A scissor lift's arms end in axles. Two of them roll along channels, and at two fixed pivots the same piece fills the gap between arm and channel.

Distances are from the arm's outer face.
- The channel is bare aluminium, 40 mm high inside. Its flanges begin at 30 mm and its web at 57 mm.
- The rolling axle is a steel shoulder 15.96 mm across. It ends at 45.2 mm under a head 24 mm across and 11 mm thick.
- At the fixed pivots the axle runs on through the web.
- Load: about 3 kN, standing, with a 120 kg rider near the edge of the raised deck. It rolls some 530 mm in 39 s.
- No grease near the riders' clothes.
- Eight a year.

Slow rolling without grease, on bare aluminium, suits acetal: it slides on the steel axle and doesn't score the channel. At eight a year it is turned from bar.

The diameter is 39.2 mm, which leaves 0.8 mm in the channel, so the roller touches one flange at a time and can turn. It is 56 mm long and fills the gap to the web with 1 mm to spare. The outer end has a recess 25 mm wide and 11.5 mm deep for the axle's head. It doesn't hide a full head, which ends at 45.2 + 11 = 56.2 mm, while a roller pushed against the arm ends at 56 mm: the head would stand 0.2 mm proud and could rub on the web. A roller 0.5 mm longer would cover it, but would halve the play that the welded frames need. So I ask the axles' designer to have the heads of the two rolling axles faced down by 0.5 mm, to 10.5 mm; they then end at 55.7 mm, 0.3 mm inside the roller. The bore is 16.2 mm.

The flange bears only on the roller's outer part, so I count just the 15 mm of bore beneath it: 3,000 N / (16 × 15 mm) is 12.5 MPa, which acetal bears at this slow speed. The line of contact with the flange is the weak spot: only about 25 mm of the roller lies on it. A roller left standing under full load may take a flat, so that is to be tested.

The part in build123d (millimetres):

```python
"""Long roller."""

from build123d import *

LIFT_HALF = 300
CHANNEL = (35, 56, 8)
INNER_ARM_Y = 235
ROLLER_D = 39.2
SHOULDER_D = 16


def roller_section(arm_y):
    length, r, bore = LIFT_HALF - CHANNEL[2] - arm_y - 1, ROLLER_D / 2, SHOULDER_D / 2 + 0.1
    return [(bore + 0.5, 0), (r - 1, 0), (r, 1), (r, length - 1), (r - 1, length), (12.5, length), (12.5, length - 11.5), (bore, length - 11.5), (bore, 0.5)]


half_section = roller_section(INNER_ARM_Y)

with BuildPart() as body:
    with BuildSketch(Plane.XZ):
        Polygon(*half_section, align=None)
    revolve(axis=Axis.Z)

result = body.part
```
